- Sliding foot of a kickstand: it sets the length and stands on the ground.
- Datum: centre of its mouth, leg axis downward.
- Leg: 16 mm tube with an inboard flat 6.5 mm from the axis. It ends 95 mm down, or 47 mm when the foot is out. The foot must not turn on it.
- Lock lever, inboard: 14 mm wide, on a 3 mm rivet 12.5 mm from the axis and 26 mm down. Its tooth, 9.2 x 1.2 mm and slanted 20°, narrows to 5 mm where it enters the leg 7 mm down and pushes on this part with 300 N.
- Lever spring: one leg presses on this part below the rivet.
- Stop pin: 4 mm, from behind, 40 mm down, tip 6.6 mm from the axis.
- Ground: crosses the axis about 106 mm down; its normal leans 28° outboard and 18° forward. 180 N anywhere on the sole.
- Wet, -20 to 60 °C; 200,000 a year.

Sleeve, lever housing and shoe make one moulding in PA6-GF30, which needs no paint.

The long bore must have draft, which would let the leg rattle at the mouth. So the bore is relieved, and five narrow ribs with undrafted crests guide the tube with 0.1 mm of play. Two more ride on the flat and stop it turning. A drain hole opens the bore's floor.

Two shroud walls carry the rivet and shield the lever. The tooth passes through a window and rests on a sloping sill right beside the leg, so it is sheared, not bent. The sill has about 10 mm² under the tooth, but slopes 13° to the tooth's 20°, so only its edge beside the leg bears. Wet and at 60 °C, the plastic yields at roughly 70 MPa, so 300 N needs just over 4 mm², which the tooth finds by sinking in a little less than 0.1 mm; samples should prove that it stops there.

The shoe reaches 39 mm outboard along a sole set to the ground's angle and slightly curved. Four cored cells keep its walls even, and 22 studs round the rim give grip.

CAD program (CadQuery, mm):

```python
"""Foot."""

from math import cos, radians, sqrt, tan
import cadquery as cq

DRAFT = 1
PIN_D = 4
LEG_D = 16
LEG_FLAT = 6.5
SLEEVE_TOP_R, SLEEVE_R, SLEEVE_FOOT_R, SLEEVE_CHAMFER = 11, 12.3, 12.8, 3.5
BORE_DEPTH, BORE_RELIEF, BORE_FLAT, BORE_DRAFT, DRAIN_D, FOOT_WALL = 95, 0.3, 7.3, 0.5, 4, 3
GUIDE_RIBS, GUIDE_PLAY, KEY_RIB_Y, KEY_WIDTH = (0, 55, 120, 240, 305), 0.1, 4, 11
RIB_CREST, RIB_SLOPE = (2, 0.8), 50  # the crest's width at the floor and at the mouth
STOP_Z = -40
SOLE_DROP, SOLE_ANGLE, SOLE_R, SOLE_SAG = 105.6, 28, 500, 0.7
SOLE_ROLL = 18  # takes out the leg's forward lean, so that the parked sole lies level
SHOE_TOE, SHOE_MIDDLE, SHOE_HALF_WIDTH, TOE_TAPER, INSTEP_R = 39, 13.5, 12.6, 22, 1.5
SHOE_RIDGE = [(-11, 12.3), (15, 10.6), (44, 1.2)]  # along and above the sole
SHOE_FALL = (9, 1.8)  # from the ridge to the front and the rear edge
CELL_SIDE, CELL_RIBS, CELL_RIB_T = [(-10.2, 3.7), (-4.5, 10), (13, 10), (21, 8.5), (29.8, 3.4)], (4, 13, 21), 1.6
STUD_D, STUD_HEIGHT, STUD_PITCH, STUD_FIRST, STUD_COUNT, STUD_INSET = 1.4, 1.2, 4.2, -7.5, 11, 1.2
MARK_D, SHOE_MARK, SLEEVE_MARK = 4.2, (14.3, -11.9, -1.8), (0, -12, -5.8)  # the ejectors' round marks
SHROUD_WIDTH, SHROUD_TAPER, SHROUD_R, SHROUD_TOP, SHROUD_KNEE = 24.2, 7, 5.6, (-9.8, -1), (-19.9, -32.3)
CHANNEL_WIDTH, CHANNEL_FLOOR = 14.6, -9.1
SHELF_Y, SHELF_END, SHELF_SLOPE = -4.3, -38.5, 18
WINDOW_WIDTH, WINDOW_PLAY, SILL_SLOPE = 10.4, 0.2, 13
RIVET_X = -12.5
RIVET_Z = -26
RIVET_HOLE = 3.1
RIVET_SEAT_D = 6.4
RIVET_GRIP = 19.6
LEVER_T = 1.2
TOOTH_RADIUS = 20.2
TOOTH_SLANT = 20  # tooth and notches stand square to the line from the rivet, so that neither push nor pull lifts the lever
WIRE_Y = -5.1
SOLE = cq.Location((0, 0, -SOLE_DROP), (0, 1, 0), SOLE_ANGLE)
TOOTH_IN_FOOT = cq.Location((RIVET_X, 0, RIVET_Z), (0, 1, 0), TOOTH_SLANT) * cq.Location((0, 0, TOOTH_RADIUS))  # its underside


def half_space(place):
    """All that lies above a plane."""
    return cq.Workplane(cq.Plane(place)).rect(200, 200).extrude(200)


def shoe_half_width(share):
    """The shoe's plan, from the sleeve's axis (0) to the toe (1)."""
    return SHOE_HALF_WIDTH * sqrt(1 - share**3)


def shoe_crown(wall=0):
    """All that lies under the shoe's arched top, or a wall's thickness below it."""
    reach = 1.3 * SHOE_HALF_WIDTH
    front, rear = (fall * (reach / (SHOE_HALF_WIDTH - wall / 2)) ** 2 for fall in SHOE_FALL)
    sections = []
    for x, z in SHOE_RIDGE:
        top = z - wall
        section = (
            cq.Workplane("YZ", origin=(x, 0, 0))
            .spline(
                [(-reach, top - front), (0, top), (reach, top - rear)],
                tangents=[(reach, 2 * front), (reach, 0), (reach, -2 * rear)],
            )
            .lineTo(reach, -30)
            .lineTo(-reach, -30)
            .close()
        )
        sections.append(section.val())
    return cq.Solid.makeLoft(sections).moved(SOLE)


def shoe():
    """It grows out of the sleeve's flanks and narrows to a round toe."""
    part = cq.Workplane("XY")
    for z in (-8, 16):
        heel, toe = -z * tan(radians(SOLE_ANGLE)), SHOE_TOE - z * tan(radians(TOE_TAPER))
        side = [(heel + share * (toe - heel), shoe_half_width(share)) for share in (0, 0.3, 0.55, 0.75, 0.9, 0.975)]
        part = (
            part.copyWorkplane(cq.Workplane("XY", origin=(0, 0, z)))
            .spline([*side, (toe, 0), *[(x, -y) for x, y in reversed(side)]], tangents=[(1, 0), (-1, 0)])
            .close()
        )
    return cq.Workplane(obj=part.loft().val().moved(SOLE)).intersect(shoe_crown())


def sole_rocker():
    """All that lies above the curved sole."""
    place = SOLE * cq.Location((0, 0, 0), (1, 0, 0), SOLE_ROLL) * cq.Location((SHOE_MIDDLE, 0, SOLE_R - SOLE_SAG))
    return cq.Workplane("XZ").circle(SOLE_R).extrude(60, both=True).val().moved(place)


def stud_places():
    sole, places = sole_rocker(), []
    for k in range(STUD_COUNT):
        x = STUD_FIRST + k * STUD_PITCH
        y = shoe_half_width(x / (SHOE_TOE - STUD_INSET)) if x > 0 else sqrt(SHOE_HALF_WIDTH**2 - (x * cos(radians(SOLE_ANGLE))) ** 2)
        for side in (-1, 1):
            rim = cq.Vector(*(SOLE * cq.Location((x, side * (y - STUD_INSET), 0))).toTuple()[0])
            upright = cq.Edge.makeLine(rim - cq.Vector(0, 0, 10), rim + cq.Vector(0, 0, 10))
            places.append(min(upright.intersect(sole).Vertices(), key=lambda v: v.Z).Center())
    return places


def sole_cells():
    # The cored cells under the shoe, with cross ribs between them
    front = [(x, -y) for x, y in CELL_SIDE]
    plan = (
        cq.Sketch()
        .polygon([*front, *reversed(CELL_SIDE), front[0]])
        .push([(x, 0) for x in CELL_RIBS])
        .rect(CELL_RIB_T, 2 * SHOE_HALF_WIDTH, mode="s")
        .reset()
        .vertices()
        .fillet(1.5)
    )
    return (
        cq.Workplane("XY", origin=(0, 0, -SOLE_DROP - 20))
        .placeSketch(plan)
        .extrude(SOLE_DROP + 20 - BORE_DEPTH - FOOT_WALL, taper=DRAFT)
        .intersect(shoe_crown(FOOT_WALL))
    )


def tooth_height(x, above=0):
    """The height, at x, of the tooth's underside or of a plane so far above it."""
    place_x, _, place_z = (TOOTH_IN_FOOT * cq.Location((0, 0, above))).toTuple()[0]
    return place_z + (place_x - x) * tan(radians(TOOTH_SLANT))


def foot_sill():
    # The sloping top of the key, on which the tooth bears
    return cq.Location((-LEG_FLAT - GUIDE_PLAY, 0, tooth_height(-LEG_FLAT - GUIDE_PLAY)), (0, 1, 0), SILL_SLOPE)


def guide_rib():
    # Its flanks are drafted; its narrow crest is not, and so guides the leg closely at every length
    rib = cq.Workplane("XY")
    for z, crest in zip((-BORE_DEPTH, 0), RIB_CREST):
        root = crest + 4 / tan(radians(RIB_SLOPE))
        rib = (
            rib.copyWorkplane(cq.Workplane("XY", origin=(0, 0, z)))
            .polyline([(0, -crest / 2), (2, -root / 2), (2, root / 2), (0, crest / 2)])
            .close()
        )
    return rib.loft().val()


def foot_bore():
    # The ribbed bore, its key and its drain hole
    flat = cq.Location((-BORE_FLAT, 0, -BORE_DEPTH), (0, 1, 0), -90 - BORE_DRAFT)
    bore = (
        cq.Workplane("XY", origin=(0, 0, -BORE_DEPTH))
        .circle(LEG_D / 2 + BORE_RELIEF)
        .extrude(BORE_DEPTH, taper=-BORE_DRAFT)
        .cut(half_space(flat))
    )
    rib = guide_rib()
    for angle in GUIDE_RIBS:
        bore = bore.cut(rib.moved(cq.Location((0, 0, 0), (0, 0, 1), angle) * cq.Location((LEG_D / 2 + GUIDE_PLAY, 0, 0))))
    key = (
        cq.Workplane("XY", origin=(-LEG_FLAT - 2 * GUIDE_PLAY - 2, 0, -BORE_DEPTH))
        .rect(4, KEY_WIDTH)
        .extrude(BORE_DEPTH, taper=BORE_DRAFT / 2)
    )
    for side in (-1, 1):
        key = key.union(rib.moved(cq.Location((-LEG_FLAT - GUIDE_PLAY, side * KEY_RIB_Y, 0), (0, 0, 1), 180)))
    key = key.cut(half_space(foot_sill()))
    drain = cq.Solid.makeCone(DRAIN_D / 2 - 0.1, DRAIN_D / 2, FOOT_WALL, pnt=(0, 0, -BORE_DEPTH - FOOT_WALL))
    return bore.cut(key).union(drain)


def foot_channel(reach=12):
    # The lever's channel, and the tooth's window in its floor; the ring at the mouth is their lintel
    inside = -BORE_FLAT - BORE_DEPTH * tan(radians(BORE_DRAFT))
    sill_x, _, sill_z = foot_sill().toTuple()[0]
    sill = sill_z + (sill_x - inside) * tan(radians(SILL_SLOPE))
    height = 2 - SHROUD_KNEE[1]
    grow = reach * tan(radians(DRAFT))
    channel = (
        cq.Workplane("YZ", origin=(CHANNEL_FLOOR - reach, 0, SHROUD_KNEE[1] - 0.3 + height / 2))
        .rect(CHANNEL_WIDTH + 2 * grow, height + 2 * grow)
        .extrude(reach, taper=DRAFT)
    )
    window = (
        cq.Workplane("YZ", origin=(CHANNEL_FLOOR, 0, sill / 2))
        .rect(WINDOW_WIDTH, -sill)
        .extrude(2, taper=DRAFT)
    )
    lintel = cq.Location((inside, 0, tooth_height(inside, LEVER_T + WINDOW_PLAY)), (0, 1, 0), TOOTH_SLANT + DRAFT)
    return channel.union(window).cut(half_space(lintel))


# sleeve and shoe
foot = (
    cq.Workplane("XZ")
    .polyline([(0, 0), (-SLEEVE_TOP_R, 0), (-SLEEVE_R, -SLEEVE_CHAMFER), (-SLEEVE_FOOT_R, -SOLE_DROP - 12), (0, -SOLE_DROP - 12)])
    .close()
    .revolve(360, (0, 0, 0), (0, 1, 0))
    .union(shoe())
    .intersect(sole_rocker())  # the sole's edge is left square
)
instep = min(foot.edges().vals(), key=lambda e: (e.positionAt(0.5) - cq.Vector(SLEEVE_FOOT_R, 0, -BORE_DEPTH)).Length)
foot = foot.newObject([instep]).fillet(INSTEP_R)
foot = foot.cut(sole_cells())

# studs round the rim of the sole
stud = cq.Solid.makeCone(STUD_D / 2 - 0.3, STUD_D / 2 + 0.2, 2 * STUD_HEIGHT, pnt=(0, 0, -STUD_HEIGHT))
foot = foot.union(cq.Workplane("XY").pushPoints(stud_places()).eachpoint(lambda place: stud.moved(place)))

# shroud
profile = (
    cq.Sketch()
    .polygon([(0, -SLEEVE_CHAMFER - 0.5), SHROUD_TOP, SHROUD_KNEE, (0, SHROUD_KNEE[1]), (0, -SLEEVE_CHAMFER - 0.5)])
    .vertices("<X")
    .fillet(SHROUD_R)
    .reset()
    .vertices(">Y")
    .fillet(2)
)
back = SHROUD_WIDTH / 2 - 25 * tan(radians(SHROUD_TAPER))
plan = (
    cq.Workplane("XY", origin=(0, 0, 1))
    .polyline([(0, -SHROUD_WIDTH / 2), (0, SHROUD_WIDTH / 2), (-25, back), (-25, -back)])
    .close()
    .extrude(SHROUD_KNEE[1] - 2)
)
shroud = (
    cq.Workplane("XZ")
    .placeSketch(profile)
    .extrude(SHROUD_WIDTH / 2, taper=DRAFT)
    .mirror("XZ", union=True)
    .intersect(plan)
)
foot = foot.union(shroud).cut(foot_channel()).cut(foot_bore())

# ejector marks
for mark in ((SOLE * cq.Location(SHOE_MARK)).toTuple()[0], SLEEVE_MARK):
    foot = foot.cut(cq.Solid.makeCone(MARK_D / 2, MARK_D / 2 + tan(radians(10)), 1, pnt=mark, dir=(0, -1, 0)))

# shelf for the spring's leg
shelf = cq.Workplane("XZ")
for y in (SHELF_Y, -SLEEVE_R):
    grow = (SHELF_Y - y) * tan(radians(DRAFT))
    x = CHANNEL_FLOOR + (WIRE_Y - y) * tan(radians(SHELF_SLOPE))
    shelf = shelf.copyWorkplane(cq.Workplane("XZ", origin=(x - 8, y, SHELF_END - grow))).rect(
        8, SHROUD_KNEE[1] - SHELF_END + 2 * grow, centered=False
    )
foot = foot.cut(shelf.loft())

# hole for the stop pin
foot = foot.cut(cq.Workplane("XZ", origin=(0, 0, STOP_Z)).circle(PIN_D / 2).extrude(-SLEEVE_FOOT_R))

# rivet holes, with a seat at each end
for side in (-1, 1):
    foot = foot.cut(
        cq.Solid.makeCone(
            RIVET_SEAT_D / 2,
            RIVET_SEAT_D / 2 + 2 * tan(radians(10)),
            2,
            pnt=(RIVET_X, side * RIVET_GRIP / 2, RIVET_Z),
            dir=(0, side, 0),
        )
    )
foot = foot.cut(
    cq.Workplane("XZ", origin=(RIVET_X, 0, RIVET_Z)).circle(RIVET_HOLE / 2).extrude(SHROUD_WIDTH / 2, both=True)
)

result = foot
```
